Where wires leave a robot joint's hollow centre, they need a fixed point to be tied to, or the joint's turning would pull on their plugs.

Datum: the joint's axis and the plane through the ends of two hexagon spacers. These have M2.5 threads and stand 30.7 mm to either side of the axis and 17.75 mm above it. They rise from a circuit board that lies 12 mm inward of the plane in the tightest joint. There the end of a turning tube, 15 mm across, stands 0.8 mm out of the board.

The wires come out along the axis in a braided sleeve, about 5 mm thick. Tie them 6 mm inward of the plane with an ordinary small cable tie, and keep the board's plugs reachable. The load is the pull of a twisting bundle, a few newtons. 900 a year.

The tie must sit beside the axis, while the only supports stand well off it. A flat V in 1 mm stainless sheet bridges the distance: two arms, 6 mm wide, run from the spacers to a root near the axis. Two screws keep it from swinging, and the rest of the board stays open for plugs.

At the root a tab is bent up toward the board, with a 1 mm inside radius. Its face stands 2.6 mm from the axis, so the sleeve lies against it and stays central. The tab is 10 mm wide. Notches 4 mm wide and 2 mm deep, at the height of the tie, keep the tie from slipping along.

The tab reaches 10 mm inward of the spacers' ends. That leaves 1.2 mm to the turning tube in the tightest joint. One laser cut and one bend make it.

CAD program (CadQuery, mm):

```python
"""Cable bridge large.

The joint's axis is x = y = 0. z = 0 is the sheet's outer face, so the spacers' ends lie at z = 1; +z runs inward, toward the board.
"""

import math
import cadquery as cq

CLEAR = {2: 2.4, 2.5: 2.9, 3: 3.4, 4: 4.5, 5: 5.5, 6: 6.6, 8: 9}

PILLAR_THREAD = 2.5
PILLAR_ANGLE = 30
TAB_THICK = 1
POST_WIDTH, POST_HEIGHT, POST_WAIST, POST_FACE = 10, 11, 7, 2.6  # the tab beside a drive's axis to which the wires are tied
BRIDGE_ARM = 6
pillar_circle = 71


def polar(radius, angle):
    return radius * math.cos(math.radians(angle)), radius * math.sin(math.radians(angle))


def cable_bridge_foot():
    root, knee = POST_FACE + 2 * TAB_THICK, POST_FACE + 3 * TAB_THICK + BRIDGE_ARM / 2
    feet = [polar(pillar_circle / 2, PILLAR_ANGLE + 120 * k) for k in range(2)]
    foot = (
        cq.Workplane("XY")
        .center(0, (root + knee) / 2)
        .rect(POST_WIDTH, knee - root)
        .extrude(TAB_THICK)
    )
    for x, y in feet:
        arm = (
            cq.Workplane("XY")
            .center(x / 2, (knee + y) / 2)
            .slot2D(math.hypot(x, y - knee) + BRIDGE_ARM, BRIDGE_ARM, math.degrees(math.atan2(y - knee, x)))
            .extrude(TAB_THICK)
        )
        foot = foot.union(arm)
    holes = cq.Workplane("XY").pushPoints(feet).circle(CLEAR[PILLAR_THREAD] / 2).extrude(TAB_THICK)
    return foot.cut(holes)


back, root = POST_FACE + TAB_THICK, POST_FACE + 3 * TAB_THICK
post = (
    cq.Workplane("YZ")
    .moveTo(root, 0)
    .lineTo(root, TAB_THICK)
    .lineTo(back + TAB_THICK, TAB_THICK)
    .tangentArcPoint((back, 2 * TAB_THICK), relative=False)
    .lineTo(back, POST_HEIGHT)
    .lineTo(POST_FACE, POST_HEIGHT)
    .lineTo(POST_FACE, 2 * TAB_THICK)
    .tangentArcPoint((POST_FACE + 2 * TAB_THICK, 0), relative=False)
    .close()
    .extrude(POST_WIDTH / 2, both=True)
)
waist = (
    cq.Workplane("XZ")
    .pushPoints([(-POST_WIDTH / 2, POST_WAIST), (POST_WIDTH / 2, POST_WAIST)])
    .circle(2)
    .extrude(-root)
)

result = post.cut(waist).union(cable_bridge_foot())
```
